A paint cup hangs from a spray gun by a coned joint, and this nut pulls the joint together. It stays with the cup when the joint is undone.

Take the underside of the cone's head as zero, up positive. The head is 11.2 mm across, on a 9.04 mm shank. The shank enters a stem whose top is at -5.2 mm; the nut is slid onto the shank before the two are joined. The gun's male G 1/4 thread comes down to +4.8 mm, and its own hexagon starts at +16.8 mm.

To keep the cone shut when a full cup is jolted, the nut has to pull with about 2 kN. It is worked with an ordinary spanner and washed in thinner. 30,000 a year.

Pulling on the head from below while staying captive calls for a cap-shaped nut with a floor. The floor is 2 mm thick with a 9.2 mm hole, which slides on the shank and catches the 11.2 mm head. At 2 kN the head bears on 32 mm², about 62 MPa, and the floor shears at about 28 MPa; C360 brass takes both.

Above the floor an 11.8 mm bore clears the head, and G 1/4 is tapped from 2.4 mm to the top at 12.5 mm. That overlaps the gun's thread by 7.7 mm and stops 4.3 mm short of its hexagon, so the cone always closes first. Below, 3.2 mm is left for the nut to drop.

The outside is 17 mm hexagon bar, leaving 1.9 mm over the thread at the flats. It is sawn, turned, tapped and nickel plated.

The model, in FreeCAD:

```python
"""Union nut."""

from math import cos, radians, sin, tan
import FreeCAD as App
import Part
from FreeCAD import Vector

G14, G14_DRILL = (13.16, 1.337), 11.8  # G 1/4 to ISO 228: (major diameter, pitch), and its tapping drill
UNION_AF = 17
UNION_LENGTH = 14.5
UNION_FLOOR, UNION_TAPPED, UNION_HOLE = 2, 2.4, 9.2


def hexagon(af, low, high):
    """A length of hexagon bar with its corners turned off at 30 degrees."""
    rise = 0.11 * af * tan(radians(30))
    profile = Part.makePolygon([
        Vector(0, 0, low),
        Vector(0.96 * af / 2, 0, low),
        Vector(1.18 * af / 2, 0, low + rise),
        Vector(1.18 * af / 2, 0, high - rise),
        Vector(0.96 * af / 2, 0, high),
        Vector(0, 0, high),
        Vector(0, 0, low),
    ])
    turned = Part.Face(profile).revolve(Vector(0, 0, 0), Vector(0, 0, 1), 360)
    radius = af / cos30 / 2
    corners = [
        Vector(radius * cos(radians(60 * i)), radius * sin(radians(60 * i)), low)
        for i in range(6)
    ]
    bar = Part.Face(Part.makePolygon(corners + corners[:1])).extrude(Vector(0, 0, high - low))
    return bar.common(turned)


cos30 = 3 ** 0.5 / 2
top = UNION_LENGTH - UNION_FLOOR
result = (
    hexagon(UNION_AF, -UNION_FLOOR, top)
    .cut(Part.makeCylinder(UNION_HOLE / 2, UNION_LENGTH, Vector(0, 0, -UNION_FLOOR)))
    .cut(Part.makeCylinder(G14_DRILL / 2, top))
    .cut(Part.makeCylinder(G14[0] / 2, top - UNION_TAPPED, Vector(0, 0, UNION_TAPPED)))
)
Part.show(result)
```
